- Drives one wheel of a combat robot by bicycle chain: pitch 12.7 mm, rollers 7.75 mm, 3.3 mm between the inner plates.
- The motor shaft turns at 237 rpm. The wheel's sprocket has 22 teeth, and the wheel should turn at 185 to 200 rpm.
- Peak torque on the shaft: 24.5 N m, in both directions, with shocks.
- Hub: a 36 mm boss centres the part. Behind it a 57 mm flange has four M5 threads on a 47 mm circle; the screws' heads are 9.5 mm across.
- The chain's plates are about 9 mm deep and must clear flange and heads.
- Grit, a little oil.
- Two a year.

The wheel's speed fixes the tooth count: 237 × 18 / 22 = 194 rpm. Seventeen teeth would give 183 and nineteen 205, both outside the range.

Eighteen teeth put the rollers on a 36.6 mm radius. The chain's plates then come in to about 31 mm, which leaves some 3 mm over the screw heads and the flange.

The part is a flat plate, laser-cut with its teeth, so it needs no gear cutter. At 3.04 mm it leaves 0.26 mm of play between the chain's inner plates. C45 resists wear on the teeth better than mild steel.

The tips have a chamfer on both faces, 0.8 mm in from the face and 2 mm down from the tip, turned after the laser cutting. With square tips there would be only 0.13 mm of play a side, and a chain that runs slightly out of line could land on them and climb off. The chamfer leaves them 1.44 mm wide, with 0.93 mm a side for the chain to enter. It ends 0.6 mm outside the rollers' centres, so the rollers still bear on the full thickness.

The 36.2 mm bore sits on the hub's boss, which centres it, so the four 5.4 mm holes only pass the torque. Each screw takes 24.5 / 0.0235 / 4 = 260 N. A worn sprocket is changed without pulling the hub off its shaft.

The part in build123d (millimetres):

```python
"""Motor sprocket."""

import math
from build123d import *

THIN = 3.04
HUB_BOSS = 36
PITCH = 12.7
ROLLER = 7.75
MOTOR_TEETH = 18
SPROCKET_PCD = 47
TIP_CHAMFER = (0.8, 2)  # in from each face, and down from the tip


def polar(radius, degrees):
    return Vector(radius * math.cos(math.radians(degrees)), radius * math.sin(math.radians(degrees)))


teeth = MOTOR_TEETH

pitch_r, seat, step = PITCH / 2 / math.sin(math.pi / teeth), ROLLER / 2 + 0.12, 360 / teeth
leave = Vector(pitch_r, 0) + polar(seat, 115)  # where the flank leaves the roller's seat
tip = polar(pitch_r + 2.6, step / 2 - math.degrees(0.9 / pitch_r))
with BuildPart() as sprocket:
    with BuildSketch():
        with BuildLine():
            for k in range(teeth):
                a, b, c, d, e, f = [Vector(p).rotate(Axis.Z, k * step) for p in ((tip.X, -tip.Y), (leave.X, -leave.Y), (pitch_r - seat, 0), leave, tip, Vector(tip.X, -tip.Y).rotate(Axis.Z, step))]
                Line(a, b)
                ThreePointArc(b, c, d)
                Polyline(d, e, f)
        make_face()
        Circle(HUB_BOSS / 2 + 0.1, mode=Mode.SUBTRACT)
        with PolarLocations(SPROCKET_PCD / 2, 4):
            Circle(2.7, mode=Mode.SUBTRACT)
    extrude(amount=THIN)
    # Two cones, base to base, chamfer the tips on both faces to lead the chain in
    inward, down = TIP_CHAMFER
    foot, slope = tip.length - down, inward / down
    with BuildSketch(Plane.XZ):
        Polygon((0, -foot * slope), (foot + THIN / 2 / slope, THIN / 2), (0, THIN + foot * slope), align=None)
    revolve(axis=Axis.Z, mode=Mode.INTERSECT)

result = sprocket.part
```
